First of four jaws in a 100 mm self-centring chuck. Heights are from the chuck's face, distances from its axis.

- Way: 14 mm wide, 3.5 mm deep; then ribs 8 mm high that leave a 7.5 mm gap; then 14.6 mm wide down to 19 mm.
- Below it turns a spiral of 5.5 mm pitch, its rib 2.6 mm wide and 3 mm high, its top at 15.25 mm depth, between 21 and 35.5 mm from the axis.
- With the gripping tip at 11 mm, the spiral's gaps on this jaw's line are centred at 23.9 and 29.4 mm.
- The tip travels from 1 to 20 mm in use. Outward there is no stop: past that the jaws wind right out, to be changed for a reverse set that grips on a rim. Three like tips close in at 90 degrees.
- It grips bars from outside and rings from inside, with about 2.5 kN. A 20 mm test bar must run true within 0.08 mm.
- The other three jaws look alike but fit only their own ways.
- Jaws sweep over a table 65 mm below the axis.
- 1,000 a year.

Sliding teeth and a gripping tip need a hard skin on a tough core, so I mill the jaw from 16MnCr5, case-harden it and grind the guides. Side grooves 8.03 mm high run on the way's ribs with 0.03 mm of play. Small reliefs in their corners give the wheel room. Tip and risers are ground last, with all four jaws tightened on a ring in their own chuck on its own spindle, until the test bar runs true. That leaves the tip hollow by 0.05 mm; it is drawn flat.

Six curved teeth stand below. The first lies 1.9 mm from the tip, which matches the spiral's gaps and keeps at least two teeth engaged over the whole travel. The jaw is 41 mm long, so with the tip at 20 mm its corners still clear the table by 3.6 mm. From 23.6 mm on they strike it, and no stop prevents that: the spindle must not turn with the tip beyond 20 mm. Nor may a jaw be wound out while it points down: it meets the table at 24 mm, with its first tooth still on the spiral at 25.9 mm. So for a change the jaws are first set at 45 degrees to the table and the motor is switched off. Once off the spiral, the upper two draw straight out. A lower one would meet the table about 3 mm before it leaves its way, so the spindle is turned 5 degrees by hand, and no more, to bring that jaw nearer level.

The tip narrows to 2 mm between 45 degree flanks, so four of them close to a 2 mm opening. Above the face the jaw steps up at 5, 12 and 19 mm. The two risers face outward and grip inside rings. Square grooves in tip and risers add bite. One dot marks it as the first jaw.

The model, in build123d:

```python
"""Jaw 1. X runs outward from the gripping tip, not from the chuck's axis, and z = 0 is the chuck's face."""

import math
from build123d import *

HUB_D = 42
GUIDE_PLAY = 0.03
JAW_ANGLES = (45, 135, 225, 315)
JAW_W = 14
GUIDE_TOP = 3.5
GUIDE_H = 8
DOT_D, DOT_PITCH, DOT_INSET = 1.5, 2.5, 3  # one to four dots tell which jaw belongs in which way
SCROLL_D = 71
SPIRAL_PITCH = 5.5  # the spiral and the jaws' teeth stay as hardened, as the shop's wheels can't follow them
RIB_W = 2.6
SPIRAL_BASE_R = SPIRAL_PITCH / math.tau
JAW_L, JAW_TIP_W, JAW_BASE, JAW_TOOTH_H, JAW_TEETH = 41, 2, 14.9, 3, 6
JAW_WEB, JAW_TOOTH_PLAY, JAW_EDGE = 7.2, 0.25, 0.6
JAW_FIRST_TOOTH = 1.9  # so near the tip that each jaw has two teeth on the spiral, from closed to widest
JAW_RELIEF_W, JAW_RELIEF_DEPTH = 1, 0.5  # in the corners of the guide grooves, for the grinding wheel
JAW_LEVELS = (5, 12, 19)
RISER_GRIND_AT, REVERSE_GRIND_AT = 3, 14  # the tips' distance from the axis while the risers of each set are ground
JAW_RISERS = [(x, x + RISER_GRIND_AT) for x in (29, 11.5)]  # place and radius of the low and the high riser, which grip in a bore
REVERSE_RISERS = [(x, x + REVERSE_GRIND_AT) for x in (12, 29)]  # these grip on a rim
SERRATION_W, SERRATION_DEPTH, SERRATION_LEVELS = 1.6, 1, (0, 3.4)  # square, as the shop has no double-angle cutter for a vee
TIP_NOTCH_DEPTH, TIP_NOTCH_LEVELS = 0.8, (2, 7.5, 13)
BELOW = (Align.CENTER, Align.CENTER, Align.MAX)
ABOVE = (Align.CENTER, Align.CENTER, Align.MIN)
JAW_TOOTH_W = SPIRAL_PITCH - RIB_W - JAW_TOOTH_PLAY
JAW_HALF = (JAW_W - GUIDE_PLAY) / 2
JAW_BEVEL = JAW_HALF - JAW_TIP_W / 2
JAW_GROOVE_TOP, JAW_GROOVE_BOTTOM = -GUIDE_TOP + GUIDE_PLAY / 2, -GUIDE_TOP - GUIDE_H - GUIDE_PLAY / 2
TOOTH_HOLLOW_R, TOOTH_CROWN_R = SCROLL_D / 2, HUB_D / 2  # no rounder and no flatter than any part of the spiral


def jaw_teeth(number):
    """The middle of each tooth; each jaw's lie a quarter pitch further out than the last one's."""
    return [JAW_FIRST_TOOTH + SPIRAL_PITCH * (k + (number - 1) / len(JAW_ANGLES)) for k in range(JAW_TEETH)]


def jaw_dots(number):
    """On the land behind the teeth."""
    return [(JAW_L - DOT_INSET, DOT_PITCH * (k - (number - 1) / 2)) for k in range(number)]


def across_jaw(x, radius, half, centre_y=0):
    """Both ends of an arc that crosses the jaw at x, bent about the chuck's axis."""
    return [(x - radius + math.sqrt(radius**2 - (y - centre_y) ** 2), y) for y in (-half, half)]


number = 1
reverse = False

low, high, wide = JAW_LEVELS[0], JAW_LEVELS[-1], JAW_HALF + 1
with BuildSketch() as plan:
    Polygon((0, -JAW_TIP_W / 2), (JAW_BEVEL, -JAW_HALF), (JAW_L, -JAW_HALF), (JAW_L, JAW_HALF), (JAW_BEVEL, JAW_HALF), (0, JAW_TIP_W / 2), align=None)
with BuildPart() as jaw:
    with BuildSketch(Plane.XY.offset(-JAW_BASE)):
        add(plan.sketch)
    extrude(amount=JAW_BASE + high)
    chamfer(jaw.edges().group_by(Axis.Z)[-1].filter_by(Axis.X), JAW_EDGE)
    with BuildSketch(Plane.XY.offset(-JAW_BASE)):
        for x in jaw_teeth(number):
            hollow = across_jaw(x - JAW_TOOTH_W / 2, TOOTH_HOLLOW_R, wide, SPIRAL_BASE_R)
            crown = across_jaw(x + JAW_TOOTH_W / 2, TOOTH_CROWN_R, wide, SPIRAL_BASE_R)
            with BuildLine():
                RadiusArc(*hollow, -TOOTH_HOLLOW_R)
                RadiusArc(*crown, -TOOTH_CROWN_R)
                Line(hollow[0], crown[0])
                Line(hollow[1], crown[1])
            make_face()
        add(plan.sketch, mode=Mode.INTERSECT)
    extrude(amount=JAW_TOOTH_H, dir=(0, 0, -1))
    with Locations(*[(JAW_L / 2, side * (JAW_WEB + JAW_W) / 2, JAW_GROOVE_TOP) for side in (-1, 1)]):
        Box(JAW_L + 2, JAW_W, JAW_GROOVE_TOP - JAW_GROOVE_BOTTOM, align=BELOW, mode=Mode.SUBTRACT)
    with Locations(*[(JAW_L / 2, side * JAW_WEB / 2, z) for side in (-1, 1) for z in (JAW_GROOVE_TOP, JAW_GROOVE_BOTTOM + JAW_RELIEF_W)]):
        Box(JAW_L + 2, 2 * JAW_RELIEF_DEPTH, JAW_RELIEF_W, align=BELOW, mode=Mode.SUBTRACT)
    bite = SERRATION_DEPTH if reverse else -SERRATION_DEPTH
    for (x, radius), level in zip(REVERSE_RISERS if reverse else JAW_RISERS, JAW_LEVELS):
        for z, height, into in [(level, high, 0)] + [(level + up, SERRATION_W, bite) for up in SERRATION_LEVELS]:
            ends = across_jaw(x + into, radius + into, wide)
            far = -1 if reverse else JAW_L + 1
            with BuildSketch(Plane.XY.offset(z)):
                with BuildLine():
                    RadiusArc(*ends, -(radius + into))
                    Polyline(ends[1], (far, wide), (far, -wide), ends[0])
                make_face()
            extrude(amount=height, dir=(0, 0, 1), mode=Mode.SUBTRACT)
    with Locations(*[(x, y, -JAW_BASE) for x, y in jaw_dots(number)]):
        Cone(DOT_D / 2, 0, DOT_D / 2, align=ABOVE, mode=Mode.SUBTRACT)
    if not reverse:
        with Locations(*[(0, 0, z) for z in TIP_NOTCH_LEVELS]):
            Box(2 * TIP_NOTCH_DEPTH, JAW_W, SERRATION_W, align=ABOVE, mode=Mode.SUBTRACT)

result = jaw.part
```
